Four rails carry the equipment deck of a tracked robot above its hull, which makes 20 a year. Each lies crosswise on the hull's flat 2 mm steel lid, 580 mm wide, and supports a 10 mm aluminium deck 900 mm wide. Lengths are from the vehicle's centre line. The deck is held by M6 screws at −375, −90 and +375 mm. They go into round tapped posts, 15 mm in diameter, that stand inside the rail on its floor and end flush with its top. Screw heads 8 mm high lie on the lid between the rails. A robot arm bolted near one end can put 204 N m and 300 N into a single rail. The rails must not show beyond the deck's edge, and they get wet.

Box section suits this best: it is stiff, flat on both faces, and hollow for the posts. In 50 × 40 × 2.5 mm, the section through a post hole still has a modulus of about 3,850 mm³, so 204 N m gives 53 MPa, under a quarter of S235's yield. Standing 40 mm high, the rail lifts the deck well over the screw heads.

At 800 mm the rail runs 110 mm past each side of the lid, to support the deck's overhang, and ends 50 mm inside the deck's edge. Three Ø15.5 holes at −375, −90 and +375 go through the top wall only, so each post drops in and stands on the bottom wall. Mild steel can be welded to both posts and lid. The work is one saw cut at each end and three drilled holes.

CAD program (build123d, mm):

```python
"""Deck rail."""

from build123d import *

DOWN = (Align.CENTER, Align.CENTER, Align.MAX)
RAIL = (50, 40, 2.5)
RAIL_LENGTH = 800
DECK_SCREWS = (-375, -90, 375)
PILLAR = 15  # tapped bars welded into the rails


def drill(places, d, depth):
    with Locations(*places):
        Cylinder(d / 2, depth, align=DOWN, mode=Mode.SUBTRACT)


width, height, wall = RAIL
with BuildPart() as rail:
    with BuildSketch(Plane.XZ):
        RectangleRounded(width, height, 2 * wall)
        RectangleRounded(width - 2 * wall, height - 2 * wall, wall, mode=Mode.SUBTRACT)
    extrude(amount=RAIL_LENGTH / 2, both=True)
    drill([Pos(0, y, height / 2) for y in DECK_SCREWS], PILLAR + 0.5, wall)

result = rail.part
```
